Rain and a careless hand are what this lid must stand: it covers the keypad and height knob of a robotic mower and is opened by its rear edge. Measured from its hinge axis at the front, two open-topped bearings 4.2 mm wide lie 37.4 to 40.6 mm to each side, under the ribbed surround of the tray round keypad and knob, which closes them from above and has 3.4 mm slots for arms at ±35; the fixed deck begins 158.4 mm behind, and the lid must meet it flush, 38 mm above the axis at the centre, 34 at ±74 and 22 at ±111. Steel screw heads for holding it shut lie 136 behind, ±90, 15.6 up, two 8 mm straps that stop it at 80° are screwed on 81 behind, ±66, 10.7 up, and the knob's screw reaches 12 mm up at 68 behind. The maker needs 100,000 a year, for use from -10 to 50 °C.

Two slim pins must hold when somebody pulls at the open lid, so I choose polycarbonate, which bends before it breaks, also in frost. Sunlight makes the plain grade brittle, so it must be a UV-stabilised one. It is moulded with a 2.5 mm wall.

The outer skin continues the deck's crown, creases and side facets and ends 0.8 mm short of the deck. At the front, two 3 mm arms reach down through the slots and end in pins 4 mm thick and 6 mm long, which slide under the tray's surround from behind and drop into the bearings from above when the tray is set down. The surround then keeps them from lifting out. The mould parts on the pins' axis, so they need no slides. A sharp corner between pin and arm would be a notch, from which polycarbonate can snap in frost, so a radius of 0.5 mm runs all round the pin's root. The arm's end is 5.3 mm wide to carry it, and the bearing starts 0.9 mm from the arm, so there is room.

Inside, two pockets take 6 mm magnets that land on the steel screw heads and keep the lid shut without a latch to break. Two bosses take the straps' screws, so the straps rather than the pins stop the lid at 80°. A low fin on the centre line is hollowed from below to keep the wall even.

The model, in build123d:

```python
"""Lid, in the mower's coordinates: the origin lies on the floor under the rear axle, +x is the rear, +z is up.

The hinge axis, from which the brief measures, lies at x = -296, z = 224.8.
"""

import math
from functools import cache
from build123d import *

DRAFT = 1.0
SIDES = (-1, 1)  # left, right
PILOT = {2.9: 2.3, 3.5: 2.8, 4.2: 3.3}
BOSS = {2.9: 6.2, 3.5: 7.4, 4.2: 8.6}
SKIN = 2.5  # wall of deck, lid and tray
DECK_ROWS = [(-322, 227, 58, 223, 128, 201), (-290, 236, 60, 232, 128, 210), (-240, 247, 65, 243, 128, 223), (-190, 256, 70, 252, 128, 234),
             (-138, 263, 74, 259, 128, 242), (-80, 268, 76, 264, 128, 245), (-30, 268, 76, 264, 128, 243), (20, 263, 75, 259, 128, 237),
             (65, 252, 72, 248, 128, 227), (106, 237, 70, 233, 128, 214)]
LID_SEAM_X, SEAM_GAP = -138, 0.8
LID_PLAN = [(-292, 0), (-290, 38), (-281, 72), (-252, 91), (-205, 105), (-160, 110), (-120, 112)]
LID_FIN = (-201, -186, -157, 6, 7)  # x of tip, peak and tail, half width, height
HINGE_X = -296
HINGE_Z = 224.8
HINGE_Y = 35
HINGE_ARM = 3
TRUNNION = 6
TRAY_Z = 217
LID_CATCHES = [(-160, 90)]
STRIKER_Z = 238
STAY_X = (-215, -203)
STAY_Y = 66
STAY_Z = 235.5


def tan(degrees):
    return math.tan(math.radians(degrees))


def polar(r, degrees):
    return r * math.cos(math.radians(degrees)), r * math.sin(math.radians(degrees))


def pairs(half):
    """Each point (x, y, ...) on the left and on the right."""
    return [(p[0], s * p[1], *p[2:]) for p in half for s in (SIDES if p[1] else (1,))]


def whole(half):
    """A symmetric outline from its half, which runs from front to rear or back at y >= 0."""
    return [*half, *((p[0], -p[1], *p[2:]) for p in reversed(half) if p[1])]


def outline(points, grow=0.0, z=0.0):
    """A polygon through (x, y) or (x, y, corner radius), grown all round."""
    corners = [Vector(p[0], p[1], z) for p in points]
    turn = math.copysign(1, sum(a.X * b.Y - b.X * a.Y for a, b in zip(corners, corners[1:] + corners[:1])))
    spots = []
    for k, (p, c) in enumerate(zip(points, corners)):
        u, v = (c - corners[k - 1]).normalized(), (corners[(k + 1) % len(points)] - c).normalized()
        bend = math.atan2(u.cross(v).Z, u.dot(v))
        c = c + Vector(u.Y + v.Y, -u.X - v.X).normalized() * (turn * grow / math.cos(bend / 2))
        if len(p) < 3 or not p[2]:
            spots.append([c])
            continue
        r = max(p[2] + grow * turn * math.copysign(1, bend), 0.3)
        leg = r * math.tan(abs(bend) / 2)
        spots.append([c - u * leg, c + (v - u).normalized() * (r / math.cos(bend / 2) - r), c + v * leg])
    edges = []
    for here, there in zip(spots, spots[1:] + spots[:1]):
        if len(here) == 3:
            edges.append(Edge.make_three_point_arc(*here))
        if (there[0] - here[-1]).length > 1e-6:
            edges.append(Edge.make_line(here[-1], there[0]))
    return Wire(edges)


def oblong(x0, x1, y0, y1, r=0.0):
    return [(x0, y0, r), (x1, y0, r), (x1, y1, r), (x0, y1, r)]


def stepped(points, *levels, on=Plane.XY):
    """The outline carried through levels (z, grow)."""
    return on * Solid.make_loft([outline(points, grow, z) for z, grow in levels], ruled=True)


def drafted(points, z0, z1, draft=DRAFT, grow=0.0, on=Plane.XY):
    """The outline at z0, narrowing toward z1."""
    if not draft:
        return on * Solid.extrude(Face(outline(points, grow, z0)), (0, 0, z1 - z0))
    return stepped(points, (z0, grow), (z1, grow - abs(z1 - z0) * tan(draft)), on=on)


SIDE_VIEW = Plane((0, 0, 0), x_dir=(1, 0, 0), z_dir=(0, -1, 0))  # (x, z), toward the left


def peg(x, y, d, z0, z1, draft=0.6, on=Plane.XY):
    """A round boss or hole, d across at z0, narrowing toward z1."""
    at, h = Plane((x, y, z0), x_dir=(1, 0, 0), z_dir=(0, 0, z1 - z0)), abs(z1 - z0)
    return on * (Solid.make_cone(d / 2, d / 2 - h * tan(draft), h, at) if draft else Solid.make_cylinder(d / 2, h, at))


def turned(profile, x=0.0, y=0.0):
    """A profile (r, z) or (r, z, corner radius) turned about an upright axis."""
    return Pos(x, y) * Solid.revolve(SIDE_VIEW * Face(outline(profile)), 360, Axis.Z)


def bosses(places, size, top, root):
    """Screw bosses that stand from root to top."""
    return [peg(x, y, BOSS[size], top, root, -0.6) for x, y, *_ in places]


def pilots(places, size, top, bottom):
    """Blind pilot holes with a lead-in, from top to bottom."""
    way, r = math.copysign(1, bottom - top), PILOT[size] / 2
    return [turned([(0, top - way), (r + 0.5, top - way), (r + 0.5, top), (r + 0.07, top + way * 0.6), (r + 0.07 - abs(bottom - top) * tan(0.6), bottom), (0, bottom)], x, y) for x, y, *_ in places]


def arch(points):
    """A smooth curve through the points, closed by a straight line."""
    return Wire([Edge.make_spline(points, parameters=list(range(len(points)))), Edge.make_line(points[-1], points[0])])


def across(half, z=0.0):
    """A plan curve from the left end over the centre line to the right end."""
    return [Vector(x, -y, z) for x, y in half[:0:-1]] + [Vector(x, y, z) for x, y in half]


def grown(points, by, closed=False):
    """A level curve moved to its left."""
    near = [(points[k - 1], points[(k + 1) % len(points)]) if closed else (points[max(k - 1, 0)], points[min(k + 1, len(points) - 1)]) for k in range(len(points))]
    return [p + Vector(a.Y - b.Y, b.X - a.X).normalized() * by for p, (a, b) in zip(points, near)]


def ring(points):
    return Wire([Edge.make_spline(points, periodic=True, parameters=list(range(len(points) + 1)))])


def height(solid, x, y):
    return max(p.Z for p, _ in solid.find_intersection_points(Axis((x, y, 0), (0, 0, 1))))


def one(shape):
    """The largest solid of a result."""
    return max((s for part in (shape if isinstance(shape, list) else [shape]) for s in part.solids()), key=lambda s: s.volume)


@cache
def deck_skin(wall=0.0):
    """Lid and deck: a crown between two creases, and a facet to each side."""
    wires = []
    for x, crown, y, z, edge_y, edge_z in DECK_ROWS:
        x, crown, z, edge_z = x + math.copysign(wall, x) * (x in (DECK_ROWS[0][0], DECK_ROWS[-1][0])), crown - wall * 1.02, z - wall * 1.04, edge_z - wall * 1.1
        side = [(x, edge_y + wall, 180 - wall), (x, edge_y + wall, edge_z), (x, y, z)]
        points = [Vector(p[0], -p[1], p[2]) for p in side] + [Vector(p) for p in side[::-1]]
        wires.append(Wire([Edge.make_spline([a, (x, 0, crown), b]) if k == 2 else Edge.make_line(a, b) for k, (a, b) in enumerate(zip(points, points[1:] + points[:1]))]))
    return Solid.make_loft(wires)


def plan_prism(half, grow, z0=190, z1=290, closed=False):
    """A plan curve as a prism that widens upward by the draft; grow holds at the tray's floor."""
    points = [Vector(x, y) for x, y in whole(half)] if closed else across(half)
    loops = [[Vector(p.X, p.Y, z) for p in grown(points, grow + (z - TRAY_Z) * tan(0.6), closed)] for z in (z0, z1)]
    return Solid.make_loft([ring(loop) if closed else arch(loop) for loop in loops], ruled=True)


def ahead(x):
    return drafted(oblong(-500, x, -250, 250), 150, 300, 0)


def lid_fin(sink=0.0):
    tip, peak, tail, half, high = LID_FIN
    z = [height(deck_skin(), x, 0) - 1 for x in (tip, peak, tail)]
    rows = [(tip, z[0], 1.2, 1.2), (peak, z[1], half + 0.8, high + 1), (tail, z[2], 1.2, 1.2)]
    return Pos(0, 0, -sink) * Solid.make_loft([Wire.make_polygon([(x, -w, v), (x, w, v), (x, 0.3, v + h), (x, -0.3, v + h)]) for x, v, w, h in rows], ruled=True)


def hinge_arm(side):
    """A knuckle that reaches under the ribbed surround to its trunnion; its end is wider than the trunnion, to carry the radius at the root."""
    y, profile = -side * HINGE_Y, [(*polar(3.9, 151), 2.5), (5.2, 4), (5.4, 8.6), (14, 10.6), (13.6, 2.8), (*polar(3.9, 245), 2.5)]
    arm = drafted(profile, y - HINGE_ARM / 2, y + HINGE_ARM / 2, 0, 0, SIDE_VIEW)
    arm = one(arm.fuse(peg(0, 0, 4, y, y - side * (HINGE_ARM / 2 + TRUNNION), 0, SIDE_VIEW)).clean())
    outward = Axis((0, 0, 0), (0, side, 0))
    root = arm.faces().sort_by(outward)[-2].edges().sort_by(outward)[0]  # of the trunnion's round, where it leaves the arm
    return Pos(HINGE_X, 0, HINGE_Z) * one(arm.fillet(0.5, [root]))  # a sharp corner here could snap in frost


CATCH_Z = STRIKER_Z + 2.4  # where the lid's magnets lie on the heads of the striker screws


def stay_spots(end):
    """The screws of the two stays, in the lid (0) or in the tray (1)."""
    return pairs([(STAY_X[end], STAY_Y)])


under = lambda x, y: height(deck_skin(SKIN), x, y) - 0.2
with BuildPart() as lid:
    add(deck_skin(), clean=False)
    add(plan_prism(LID_PLAN, 0), mode=Mode.INTERSECT, clean=False)
    add(ahead(LID_SEAM_X - SEAM_GAP / 2), mode=Mode.INTERSECT, clean=False)
    add(deck_skin(SKIN).cut(*(peg(x, y, 8.8, CATCH_Z, 260, -1) for x, y in pairs(LID_CATCHES)), *bosses(stay_spots(0), 2.9, STAY_Z, 260)), mode=Mode.SUBTRACT, clean=False)
    add([lid_fin(), *(hinge_arm(s) for s in SIDES)], clean=False)
    add([lid_fin(3.6), *pilots(stay_spots(0), 2.9, STAY_Z, under(STAY_X[0], STAY_Y)),
         *(peg(x, y, 6.1, CATCH_Z - 1, CATCH_Z + 3, 0).fuse(peg(x, y, 5.2, CATCH_Z, under(x, y) - 0.8)) for x, y in pairs(LID_CATCHES))], mode=Mode.SUBTRACT, clean=False)

result = one(lid.part)
```
